A 3.8 kg floor robot drives at 0.3 m/s behind a sprung bumper. The bumper slides back 3 mm and swings 0.45° each way about a point under its nose. This part closes the bumper's underside and ties it to the chassis. Datum: bumper centre, X forward, Z up from the floor, bumper out.

- Bumper underside: Z 15.7, outer radius 175 round the front half, then straight back to X −10.
- Eight bosses with 1.85 mm pilot holes on radius 169, at ±13.5°, ±28.5°, ±56.3° and ±85.5°.
- Chassis plate: Z 16 to 18. Its edge reaches X 167.3 at the nose, and Y ±169.3 at X 2 to 8. On each side a notch from there to X 15.6 takes the boss at 85.5° and stops the slide at both ends. The bumper must not lift off it.
- A 3.9 mm slot in the plate runs forward along X from a round end centred on X 163.5. The swing centre is X 166.5.
- Keep everything above Z 12.
- Wet floors and furniture knocks.
- 400,000 a year.

The strip has to hook under the chassis and still slide. It is a flat band 2.8 mm thick, from radius 164.6 to 175. That puts it 2.7 mm under the chassis edge at the nose and 4.7 mm at the sides, with 0.3 mm of air above it.

A 3.6 mm pin, moulded on at X 166.5, runs in the 3.9 mm slot. It guides the slide and is the centre of the swing, so no separate pivot is needed. It is 2.5 mm tall, enough to pass through the 2 mm plate.

Eight 2.5 mm holes take 2.2 mm tapping screws. Counterbores leave 1.3 mm under each head, and the heads still stand about 0.3 mm proud. The lower outer edge is bevelled.

PC-ABS takes the knocks. Injection moulding forms band and pin together, parted at the flat top face, with no slides.

The part in CadQuery (millimetres):

```python
"""Bumper strip."""

import math
import cadquery as cq


def polar(radius, angle):
    return radius * math.cos(math.radians(angle)), radius * math.sin(math.radians(angle))


DRAFT = 0.6
RADIUS = 175
FLOOR = 18
BUMPER_FOOT = 15.7
BUMPER_END = -10
BUMPER_SCREW_R, BUMPER_SCREW_ANGLES = 169, [side * a for side in (1, -1) for a in (13.5, 28.5, 56.3, 85.5)]
BUMPER_PIN = 166.5
BUMPER_PIN_D = 3.6


def bumper_band(*profile):
    """A profile run round the front half, and straight on to the bumper's ends."""
    turn = 90 - DRAFT
    front = (
        cq.Workplane("XZ")
        .polyline(profile)
        .close()
        .revolve(2 * turn, (0, 0, 0), (0, 1, 0))
        .rotate((0, 0, 0), (0, 0, 1), -turn)
    )
    tail = cq.Workplane("XZ").polyline(profile).close().extrude(-20).rotate((0, 0, 0), (0, 0, 1), turn)
    slab = cq.Workplane("XY").box(200 - BUMPER_END, 800, 610, centered=(False, True, True)).translate((BUMPER_END, 0, 0))
    return front.union(tail).union(tail.mirror("XZ")).intersect(slab)


screws = [polar(BUMPER_SCREW_R, a) for a in BUMPER_SCREW_ANGLES]
band = bumper_band(
    (164.6, BUMPER_FOOT),
    (164.6, BUMPER_FOOT - 2.8),
    (RADIUS - 1.6, BUMPER_FOOT - 2.8),
    (RADIUS, BUMPER_FOOT - 1),
    (RADIUS, BUMPER_FOOT),
)
below = cq.Workplane("XY", origin=(0, 0, BUMPER_FOOT - 3)).pushPoints(screws)
band = band.cut(below.circle(2.5 / 2).extrude(3))
band = band.cut(below.circle(4.8 / 2).extrude(3 - 1.3))
pin = (
    cq.Workplane("XY", origin=(0, 0, BUMPER_FOOT))
    .center(BUMPER_PIN, 0)
    .circle(BUMPER_PIN_D / 2)
    .extrude(FLOOR + 0.2 - BUMPER_FOOT)
)
band = band.union(pin)  # runs in a slot of the chassis

result = band
```
